A fan housing stands on a flat plastic deck, and the joint must not leak. Needed: 50,000 a year.
- The housing's wall has a foot only 1.3 mm wide. It follows two half circles of inner radius 39.75, centred 4.2 mm to either side of the fan's axis along x: the half at y > 0 about x = -4.2, the half at y < 0 about x = +4.2.
- That foot ends 1.4 mm above the deck.
- An inlet nozzle, Ø26.6, rises from the deck on the axis.
- Four screw heads, Ø5.5, stand 0.7 mm proud of the deck at (±17.5, ±27).
- Bosses of Ø6.3 rise at (30, 30.5) and (-30, -30.5).
- The impeller's lowest edge turns 3.6 mm above the deck.
- Damp air, 0 to 40 °C. The joint may not load the plastic noticeably.

The foot is narrow and the two mouldings won't be perfectly flat, so soft EPDM foam suits. A 2 mm sheet is squeezed by 0.6 mm. At about 40 kPa on some 330 mm² of foot, that is only 13 N.

I cut one full sheet instead of a thin ring. A ring of soft foam a few millimetres wide is awkward to lay on a curved line, while the sheet finds its place by a 28 mm hole round the nozzle. Its outline runs to a radius of 41.2 mm, just past the foot.

Four 7 mm holes clear the screw heads and two notches in the edge clear the bosses. Uncompressed, the sheet stays 1.6 mm below the impeller. It is die-cut with adhesive on its back, so it can't lift into the rotor.

The model, in FreeCAD:

```python
"""Fan gasket."""

import FreeCAD as App
import Part
from FreeCAD import Vector

BOSS_R = 3.2
GASKET_T = 2
SCREW_ROOM = 3.5
COVER_SCREWS = [(sx * 17.5, sy * 27) for sx in (1, -1) for sy in (1, -1)] + [(0, 100), (0, -100)]
INLET_R = 12
VOLUTE_R = 39.6
VOLUTE_OFFSET = 4.2
FAN_SCREWS = [(30, 30.5), (-42.5, 24), (-30, -30.5), (42.5, -24)]

r = VOLUTE_R + 1.6
x = VOLUTE_OFFSET
outline = Part.Wire([
    Part.LineSegment(Vector(-x, -r, 0), Vector(x, -r, 0)).toShape(),
    Part.Arc(Vector(x, -r, 0), Vector(x + r, 0, 0), Vector(x, r, 0)).toShape(),
    Part.LineSegment(Vector(x, r, 0), Vector(-x, r, 0)).toShape(),
    Part.Arc(Vector(-x, r, 0), Vector(-x - r, 0, 0), Vector(-x, -r, 0)).toShape(),
])
liner = Part.Face(outline).extrude(Vector(0, 0, GASKET_T))

holes = [Part.makeCylinder(INLET_R + 2, GASKET_T + 2, Vector(0, 0, -1))]
for px, py in FAN_SCREWS:
    holes.append(Part.makeCylinder(BOSS_R + 0.3, GASKET_T + 2, Vector(px, py, -1)))
for px, py in COVER_SCREWS[:4]:
    holes.append(Part.makeCylinder(SCREW_ROOM, GASKET_T + 2, Vector(px, py, -1)))

result = liner.cut(holes).removeSplitter()
Part.show(result)
```
